A dial's setting is secured by squeezing a rubber shoe against a drum. This part does the squeezing, moved by a fingertip. Heights are from the panel, radii from the dial's axis.

- Pivot: a slightly tapered 4 mm post at 14 mm radius, standing on a floor at 1 mm.
- Shoe: its outer edge is at 10.8 mm radius, from 6.2 to 7.7 mm high. A shallow hollow in that edge holds the lever released. Squeezed by 0.9 mm it pushes back with about 30 N, and must stay squeezed when the finger leaves.
- Stops: pocket walls allow 30° each way.
- A toothed ring turns above, from 14.3 mm radius outward, with its underside at 7.6 mm; beyond 17.5 mm radius it comes down, to 4.1 mm at its rim. Hub teeth reach 9.5 mm radius.
- The way out: a slot in the lid at 23 mm radius, 15 mm wide and 3.1 mm high.
- 3,000 a year.

To stay on without a catch, the lever works as a cam that goes past dead centre. Its nose stands 2.9 mm from the pivot and has a radius of 1.4 mm. At dead centre it reaches in to 14 − 2.9 − 1.4 = 9.7 mm, just clear of the hub's teeth. The stop holds it 18° further on, where the squeeze is about 0.9 mm and the shoe pushes the lever against its wall. At the other stop, 42° short of dead centre, the nose dips 0.2 mm into the shoe's hollow and squeezes nothing.

Nose and pivot boss are one lump, so the nose isn't a thin pin in bending. The boss ends 0.3 mm under the toothed ring, which keeps the lever on its post. The nose lies inside the ring and can rise above the shoe's full thickness.

The arm is 4 by 1.8 mm and passes the slot with 0.3 mm above it. Outside, a notched grip 4.8 mm high meets the finger. Glass-filled PBT is stiff, creeps little under the standing load, and moulds in one piece.

CAD program (OpenSCAD, mm):

```openscad
// Brake lever. The origin is on the pivot's axis at the lever's underside, 1 mm above the panel; the arm points along +x.
// LEVER_Z, RING_TEETH_Z and RING_TOP are heights from the panel.

$fn = 96;

LOOSE = 0.2;  // cut, cast and moulded fits
ROOM = 0.3;  // between pieces that pass each other
PIVOT_D = 4;
DRAFT = 1.5;
RING_TEETH_Z = 7.6;
RING_TOP = 8.9;
LEVER_W = 4;
LEVER_T = 1.8;
LEVER_Z = 1;
LEVER_L = 13;
GRIP_L = 2.2;
GRIP_H = 4.8;
GRIP_RIBS = 6;
SWING = 30;
PAST_CENTRE = 18;
LEVER_BOSS_R = 3.1;
CAM_R = 1.4;
CAM_THROW = 2.9;
SLOPE = tan(DRAFT);
eps = 0.01;

grip_inset = GRIP_H * tan(DRAFT / 2);  // how far the grip's walls lean in at the top
rib_pitch = LEVER_W / (GRIP_RIBS + 0.5);

// V groove that widens upwards with the draft of the grip
module groove() {
    hull() {
        translate([0, 0, -eps])
            linear_extrude(eps)
                circle(LOOSE, $fn = 4);
        translate([0, 0, GRIP_H])
            linear_extrude(eps)
                offset(r = grip_inset)
                    circle(LOOSE, $fn = 4);
    }
}

module grip() {
    difference() {
        translate([LEVER_L - GRIP_L / 2, 0, 0])
            linear_extrude(GRIP_H, scale = [1 - 2 * grip_inset / GRIP_L, 1 - 2 * grip_inset / LEVER_W])
                square([GRIP_L, LEVER_W], center = true);
        for (i = [0 : GRIP_RIBS - 1])
            translate([LEVER_L, (i - (GRIP_RIBS - 1) / 2) * rib_pitch, 0])
                groove();
    }
}

module post(r, top) {
    h = top - LEVER_Z;
    cylinder(h = h, r1 = r + h * SLOPE / 2, r2 = r);
}

difference() {
    union() {
        translate([0, -LEVER_W / 2, 0])
            cube([LEVER_L - GRIP_L / 2, LEVER_W, LEVER_T]);
        grip();
        // boss, and a nose taller than the shoe
        post(LEVER_BOSS_R, RING_TEETH_Z - ROOM);
        rotate(180 + SWING - PAST_CENTRE)
            translate([CAM_THROW, 0, 0])
                post(CAM_R, RING_TOP);
    }
    translate([0, 0, -1])
        cylinder(h = RING_TOP + 2, d = PIVOT_D + LOOSE);
}
```
